To balance a wafer arm, this weight must give about 1.5 N m around the swing axis, carried on a round stem that points straight out from that axis. The stem's neck is 12 mm across and ends 123 mm from the axis in a flat face with an M6 thread 12 mm deep; the stem's shoulder is at 111 mm, and nothing may reach beyond 190 mm. A flat chamber wall lies 34.5 mm to one side of the stem's centre line, along the whole swing. It moves at up to 360 degrees a second in clean-room air, and a run into the end stop loads it sideways with up to 250 N; 80 are made a year.

Density decides the size here. A cylinder of 303 stainless steel, 63 mm across and 45 mm long, weighs π/4 × 6.3² × 4.5 × 7.9 = 1.1 kg. Centred 142.5 mm from the axis it gives 1.5 N m. Its radius leaves 3 mm to the wall, and its far end is at 165 mm.

It is turned from a sawn slug in two chuckings and needs no paint. A 12 mm seat, 3 mm deep, centres it on the neck. One M6 screw goes through from the outer end, with its head in an 11 mm sink, 7 mm deep, so nothing sticks out.

The side load acts 19.5 mm beyond the joint: 250 × 0.0195 = 4.9 N m. With about 6 kN of screw tension the neck's end face would begin to open at about 11 N m, so the joint stays shut.

The part in FreeCAD (millimetres):

```python
"""Counterweight. Its inner face lies on z = 0, 120 mm from the swing axis, and z points outward along the stem."""

import FreeCAD as App
import Part
from FreeCAD import Vector

EDGE = 0.5  # lead-in chamfer
CLEARANCE = {2.5: 2.9, 3: 3.4, 4: 4.5, 5: 5.5, 6: 6.6}
STEM_D = 12
STEM_PILOT, WEIGHT_SINK = 3, (11, 7)  # the stem centres the weight, and a sunk M6 draws them together
WEIGHT_D = 63
WEIGHT_LONG = 45


def chamfered(profile):
    """A turned profile, rows of (diameter, z) or (diameter, z, chamfer), as points on the XZ plane."""
    rows, points = [Vector(row[0] / 2, 0, row[1]) for row in profile], []
    for k, row in enumerate(profile):
        if len(row) > 2:
            for step in (-1, 1):
                way = rows[(k + step) % len(rows)] - rows[k]
                way.normalize()
                points.append(rows[k] + way * row[2])
        else:
            points.append(rows[k])
    return points


def half_section(profile):
    points = chamfered(profile)
    return Part.Face(Part.makePolygon(points + points[:1]))


WEIGHT_OUTSIDE = [(WEIGHT_D, 0, EDGE), (WEIGHT_D, WEIGHT_LONG, EDGE)]
WEIGHT_SEAT = WEIGHT_LONG - WEIGHT_SINK[1]
WEIGHT_INSIDE = [(WEIGHT_SINK[0], WEIGHT_LONG, EDGE), (WEIGHT_SINK[0], WEIGHT_SEAT), (CLEARANCE[6], WEIGHT_SEAT), (CLEARANCE[6], STEM_PILOT), (STEM_D, STEM_PILOT),
                 (STEM_D, 0, EDGE)]

weight = half_section(WEIGHT_OUTSIDE + WEIGHT_INSIDE).revolve(Vector(0, 0, 0), Vector(0, 0, 1), 360)

result = weight
Part.show(result)
```
